This small gear goes on the motor shaft of a toy car and drives a nylon face gear of 33 teeth, module 0.6, 20° pressure angle, at 3.67 to 1.

The shaft is 2 mm, with a flat that leaves 1.5 mm over its last 5 mm. Measure from the shaft's end. The face gear's axis crosses the shaft's line at right angles 6.5 mm beyond the end, and its teeth lie 3 to 4 mm back from the end. Their tips are 2.3 mm from the shaft's axis and their roots 3.75 mm. Nothing may reach more than 2 mm beyond the shaft's end.

Torque peaks at 1 mN·m, at up to 4,500 rpm without grease. A child presses it on by hand, and the motor then slides endways into mesh. It must neither creep off nor split. 30,000 a year; moulded bores scatter by ± 0.035 mm.

33 teeth at 3.67 to 1 means 9 teeth here. I mould it in acetal, which runs dry against nylon.

The tips are at 3.45 mm radius, so the teeth engage 1.15 mm deep and stay 0.3 mm off the gear's roots. The root circle is 4 mm across, which leaves 1 mm of wall round the shaft.

The bore is D-shaped, so the flat carries the torque. At 1.99 mm it barely touches the shaft. Two small ribs inside, 0.1 mm tight on the diameter, do the gripping. They crush to suit the scatter in the bore, and at 1.99 mm the hub is hardly stretched all round. The smallest bore, 1.955 mm, does stretch it by 0.045 mm, or 2.3%, which acetal bears; a plain hole as tight as the ribs would stretch it by up to 0.135 mm.

The bore is blind, 4.5 mm deep, so the shaft's end sets the position. The closed end is 1 mm thick and stays within the 2 mm allowed. Its tooth tips are chamfered 0.5 mm to lead into mesh.

CAD program (build123d, mm):

```python
"""Pinion."""

import math
from build123d import *

AXLE_D = 2
PRESS = 0.1  # of the bore's ribs on the shaft, on the diameter
LEAD_IN = 0.3
MODULE = 0.6
PINION_TEETH = 9
PRESSURE_ANGLE = 20
SHIFT = 0.3
PINION_R = MODULE * PINION_TEETH / 2
PINION_BASE_R = PINION_R * math.cos(math.radians(PRESSURE_ANGLE))
PINION_TIP_R, PINION_ROOT_R = 3.45, 2
PINION_BORE = 1.99
CRUSH_RIB_R, CRUSH_RIB_ANGLE = 0.2, 120  # a rib in the bore on each side of the flat, PRESS tight: they take up the scatter and spare the hub
PINION_DEPTH, PINION_CAP = 4.5, 1  # the blind bore stops on the shaft's end
PINION_W = PINION_DEPTH + PINION_CAP
SHAFT_FLAT = 1.5


def polar(radius, angle):
    return radius * math.cos(math.radians(angle)), radius * math.sin(math.radians(angle))


def pinion_half_tooth(radius):
    """Half the angle, in radians, of a pinion tooth at that radius."""
    involute = lambda angle: math.tan(angle) - angle
    pressure = math.radians(PRESSURE_ANGLE)
    at_pitch = (math.pi / 2 + 2 * SHIFT * math.tan(pressure)) / PINION_TEETH
    return at_pitch + involute(pressure) - involute(math.acos(min(PINION_BASE_R / radius, 1)))


def d_cut(diameter):
    """A sketch of the motor shaft's end, with its flat toward +x."""
    with BuildSketch() as section:
        Circle(diameter / 2)
        with Locations((SHAFT_FLAT - AXLE_D / 2, 0)):
            Rectangle(AXLE_D, AXLE_D, align=(Align.MIN, Align.CENTER), mode=Mode.SUBTRACT)
    return section.sketch


# Axis z, a tooth on +x. It goes on the shaft by its face on z = 0; the closed end is chamfered to slide into mesh
radii = [PINION_BASE_R + (PINION_TIP_R - PINION_BASE_R) * (k / 4) ** 1.5 for k in range(5)]
with BuildSketch() as tooth:
    with BuildLine():
        for side in (-1, 1):
            flank = Spline([polar(r, side * math.degrees(pinion_half_tooth(r))) for r in radii])
            Line((0, 0), flank @ 0)
        tip = flank @ 1
        ThreePointArc(tip, (PINION_TIP_R, 0), (tip.X, -tip.Y))
    make_face()
with BuildPart() as pinion:
    with BuildSketch():
        Circle(PINION_ROOT_R)
        with PolarLocations(0, PINION_TEETH):
            add(tooth.sketch)
        fillet([v for v in vertices() if PINION_ROOT_R + 0.01 > math.hypot(v.X, v.Y) and abs(v.Y) > 0.01], 0.3 * MODULE)
    extrude(amount=PINION_W)
    with BuildSketch(Plane.XZ), Locations((PINION_TIP_R, PINION_W)):
        RegularPolygon(PINION_CAP / 2, 4)
    revolve(axis=Axis.Z, mode=Mode.SUBTRACT)
    extrude(d_cut(PINION_BORE), amount=PINION_DEPTH, mode=Mode.SUBTRACT)
    chamfer(pinion.faces().sort_by(Axis.Z)[0].inner_wires()[0].edges(), LEAD_IN)
    with BuildSketch(Plane.XY.offset(PINION_DEPTH)), Locations(*[polar((AXLE_D - PRESS) / 2 + CRUSH_RIB_R, side * CRUSH_RIB_ANGLE) for side in (-1, 1)]):
        Circle(CRUSH_RIB_R)
    extrude(amount=2 * LEAD_IN - PINION_DEPTH)

result = pinion.part
```
